- Leads a robot's cables up through its hollow base joint and keeps them out of the gear grease.
- Datum: the lower end of the joint's fixed hub, which has an 80 mm bore and four M5 threads on a 96 mm circle. The hub's end lies inside a 130 mm hole in the base.
- Above the hub, a hollow shaft with an 80 mm bore spins round the tube at 1,020 rpm.
- A rotary seal for a 70 mm shaft sits in the turning part, 143 to 153 mm above the datum. It turns 180° each way at up to 175°/s. A cable grommet begins at 153 mm.
- Inside: 14 loose cables, 1,314 mm² in all, which twist with the joint and may fill at most half the bore.
- 1,000 a year.

The seal fixes the outside at 70 mm, which also leaves 5 mm all round to the spinning shaft. A 4 mm wall gives a 62 mm bore, and the cables fill 1,314 / 3,019 = 44% of it.

The tube is C45, turned from hollow bar and ground where the lip runs. The lip sees only about 0.1 m/s, so I leave the surface unhardened, and the piece is blackened.

At the foot, a 108 mm flange 6 mm thick takes the four M5 screws and fits inside the base's 130 mm hole. Above it a 79.9 mm pilot, 11 mm long, centres the tube in the hub. An O-ring groove 3 mm wide and 1.6 mm deep in that pilot stops grease creeping down past the flange. The tube ends 152 mm above the datum, past the seal lip and 1 mm short of the grommet. Its edges are chamfered 1 mm, so the cables don't get cut. For the seal that alone is too little: it leaves a top edge of 68 mm, about as wide as the unstretched lip, which can catch on it and tear as the tube goes in. So the outside of that end has a smooth lead-in down to 66 mm, at 30° to the axis and 3.5 mm long. It starts 148.5 mm above the datum, still clear of the lip, which faces down to the grease.

The model, in build123d:

```python
"""Cable tube. z runs up from the underside of its flange, 6 mm below the datum at the hub's end."""

import math
from typing import NamedTuple
from build123d import *

def on_z(z, x=0, y=0, way=1):
    return Plane((x, y, z), (1, 0, 0), (0, 0, way))


def polar(radius, angle):
    return radius * math.cos(math.radians(angle)), radius * math.sin(math.radians(angle))


def circle_of(count, d, start=0, leave_out=None):
    return tuple(polar(d / 2, start + 360 * k / count) for k in range(count) if k != leave_out)


def mirrored(points):
    return tuple((u, -v) for u, v in points)


PITCH = {4: 0.7, 5: 0.8, 6: 1, 8: 1.25, 10: 1.5, 12: 1.75, 16: 2, 20: 2.5}  # ISO 261
CLEARANCE = {4: 4.5, 5: 5.5, 6: 6.6, 8: 9, 10: 11, 12: 13.5, 16: 17.5, 20: 22}  # ISO 273


class Dowel(NamedTuple):
    """A parallel pin, ISO 2338, that stands half in each piece."""
    piece: str
    d: int
    length: int

    @property
    def depth(self):
        return self.length / 2 + 1

    @property
    def drill_depth(self):
        return self.depth + REAMER_SPARE

    @property
    def slot(self):
        return self.d + SLOT_SPARE, self.d + SLOT_PLAY


REAMER_SPARE = 0.6
SLOT_SPARE, SLOT_PLAY = 1.6, 0.04  # along and across a dowel's slot, which takes up the scatter of the mating holes
DOWEL = Dowel("Dowel", 8, 20)


class Bolts(NamedTuple):
    """A screwed joint. The face's normal points to the heads; wall is the thickness of a piece that is tapped through.
    slot is the side of the face, 1 or -1, on which the last dowel stands in a slot that points to the first dowel, or to the pilot.
    depths are those of thread and drill, where a blind hole stands in a thin wall."""
    face: Plane
    points: tuple
    d: int
    length: int
    grip: float
    dowels: tuple = ()
    wall: float = 0
    fine: float = 0
    pin: Dowel = DOWEL
    slot: int = 0
    depths: tuple = (0, 0)

    @property
    def slot_mouth(self):
        fixed, last = ((0, 0), *self.dowels)[-2:]
        at = self.face.from_local_coords(last)
        return Plane(at, at - self.face.from_local_coords(fixed), self.face.z_dir * -self.slot)

    def round_dowels(self, side):
        return self.dowels[:-1] if self.slot == side else self.dowels

    @property
    def pitch(self):
        return self.fine or PITCH[self.d]

    @property
    def tap_depth(self):
        return self.depths[0] or math.ceil((self.wall or self.length - self.grip) + 2 * self.pitch)

    @property
    def drill_depth(self):
        return self.depths[1] or math.ceil(self.tap_depth + 2 * self.pitch)

    def at(self, plane):
        return self._replace(face=Plane(plane.location * self.face.location))

    def seen_from(self, plane):
        return self._replace(face=Plane(plane.location.inverse() * self.face.location))


class Turned(NamedTuple):
    """A turned shape from z = 0: (diameter, z where it ends) for each step outside and inside."""
    outside: tuple
    inside: tuple = ()
    edge: float = 0.5

    @property
    def length(self):
        return self.outside[-1][1]


class Reducer(NamedTuple):
    """A cycloidal reducer. The case's flange stands on z = 0, its pilot reaches back, and the carrier's face is at out."""
    ratio: float
    flange_d: float
    body_d: float
    back: float
    out: float
    carrier_d: float
    spigot_d: float
    case: Bolts
    carrier: Bolts
    input_d: float
    bore: float = 0
    ports: Bolts = None  # for grease
    skirt: float = 1  # the case reaches this far behind the carrier
    bare: float = 3  # and the carrier stands this far out of its front


STOCK = 3  # on machined faces of castings
SLIDE_PLAY = 0.1  # a turned pilot with an O-ring
O_RING_DEPTH = 1.6
O_RING_WIDTH = 3
J1_REDUCER = Reducer(34.86, 345, 290, 17, 85, 260, 130, Bolts(on_z(0), circle_of(16, 320, 115, 0), 12, 70, 52),
                     Bolts(on_z(85), circle_of(9, 205), 16, 60, 35, (polar(102, 20),), slot=1), 124, 80)
CABLE_TUBE = Turned(((108, 6), (J1_REDUCER.bore - SLIDE_PLAY, 17), (70, 158)), ((62, 158),), 1)
CABLE_TUBE_O_RING = (J1_REDUCER.bore, 11)
CABLE_TUBE_LEAD_IN = (66, 3.5)  # diameter at the top, and length: 30 degrees to the axis, smooth, for the seal's lip
CABLE_TUBE_BOLTS = Bolts(on_z(6, way=-1), circle_of(4, 96, 45), 5, 16, 6)
CUT = Mode.SUBTRACT


def rounded_corners(points):
    """For each corner of an outline: the point itself, or the start, middle and end of its arc."""
    for before, corner, after in zip((points[-1], *points), points, (*points[1:], points[0])):
        here, radius = Vector(corner[:2]), corner[2] if len(corner) > 2 else 0
        if not radius:
            yield (here,)
            continue
        back, on = (Vector(before[:2]) - here).normalized(), (Vector(after[:2]) - here).normalized()
        half = math.radians(back.get_angle(on)) / 2
        yield here + back * (radius / math.tan(half)), here + (back + on).normalized() * (radius / math.sin(half) - radius), here + on * (radius / math.tan(half))


def outline(points, plane=Plane.XY):
    bends = list(rounded_corners(points))
    with BuildSketch(plane) as sketch:
        with BuildLine():
            for bend, following in zip(bends, bends[1:] + bends[:1]):
                if len(bend) == 3:
                    ThreePointArc(*bend)
                if (bend[-1] - following[0]).length > 1e-6:
                    Line(bend[-1], following[0])
        make_face()
    return sketch.sketch


def spin(profile, plane=Plane.XY, mode=Mode.ADD):
    """Revolves an outline of (radius, height, corner radius) about the plane's normal."""
    revolve(outline(profile, Plane(plane.origin, plane.x_dir, -plane.y_dir)), Axis(plane.origin, plane.z_dir), mode=mode)


def ring(bore, d, low, high, plane=Plane.XY, mode=Mode.ADD):
    spin(((bore / 2, low), (d / 2, low), (d / 2, high), (bore / 2, high)), plane, mode)


def spots(plane, points):
    return [Plane(plane.location * Pos(*point)) for point in points]


def drill(plane, points, *steps, point=True):
    """Holes into the plane: (diameter, depth) for each step, the last ending in the drill's point."""
    profile, top = [(0, 0)], 0
    for d, depth in steps:
        profile += [(d / 2, -top), (d / 2, -depth)]
        top = depth
    with BuildPart() as hole:
        spin((*profile, (0, -top - 0.3 * d * point)))
    if points:
        add([spot.location * hole.part for spot in spots(plane, points)], mode=CUT)


def dowel_slot(bolts):
    with BuildSketch(bolts.slot_mouth) as slot:
        SlotOverall(*bolts.pin.slot)
    extrude(slot.sketch, amount=-bolts.pin.depth, mode=CUT)


def reverse(plane):
    return Plane(plane.origin, plane.x_dir, -plane.z_dir)


def clear(*joints, spot_face=0, above=STOCK):
    for bolts in joints:
        drill(bolts.face.offset(bolts.grip), bolts.points, (CLEARANCE[bolts.d], bolts.grip), point=False)
        drill(reverse(bolts.face), mirrored(bolts.round_dowels(1)), (bolts.pin.d + 0.02 * (bolts.slot >= 0), bolts.pin.depth), (bolts.pin.d - 0.2, bolts.pin.drill_depth))
        if bolts.slot > 0:
            dowel_slot(bolts)
        if spot_face:
            drill(bolts.face.offset(bolts.grip + above), bolts.points, (spot_face, above), point=False)


def stepped(steps, edge, side):
    """The (radius, z) line of turned steps, with a chamfer on each standing edge; side is 1 outside and -1 inside."""
    line, start = [], 0
    for k, (d, end) in enumerate(steps):
        r = d / 2
        free_start = k == 0 or side * (d - steps[k - 1][0]) > 2 * edge
        free_end = k == len(steps) - 1 or side * (d - steps[k + 1][0]) > 2 * edge
        line += [(r - side * edge, start), (r, start + edge)] if free_start else [(r, start)]
        line += [(r, end - edge), (r - side * edge, end)] if free_end else [(r, end)]
        start = end
    return line


def turn(shape, plane=Plane.XY):
    inside = stepped(shape.inside, shape.edge, -1) or [(0, 0), (0, shape.length)]
    spin((*stepped(shape.outside, shape.edge, 1), *inside[::-1]), plane)


def groove(d, start, width, other_d):
    ring(min(d, other_d), max(d, other_d), start, start + width, mode=CUT)


def o_ring_groove(d, z):
    return d - 2 * O_RING_DEPTH, z - O_RING_WIDTH / 2, O_RING_WIDTH, d


with BuildPart() as tube:
    turn(CABLE_TUBE)
    (d, top), (tip_d, length) = CABLE_TUBE.outside[-1], CABLE_TUBE_LEAD_IN
    spin(((d - tip_d / 2, top - 2 * length), (d - tip_d / 2, top), (tip_d / 2, top)), mode=CUT)  # the cut's cone runs on past the tube's side
    groove(*o_ring_groove(*CABLE_TUBE_O_RING))
    clear(CABLE_TUBE_BOLTS)

result = tube.part
```
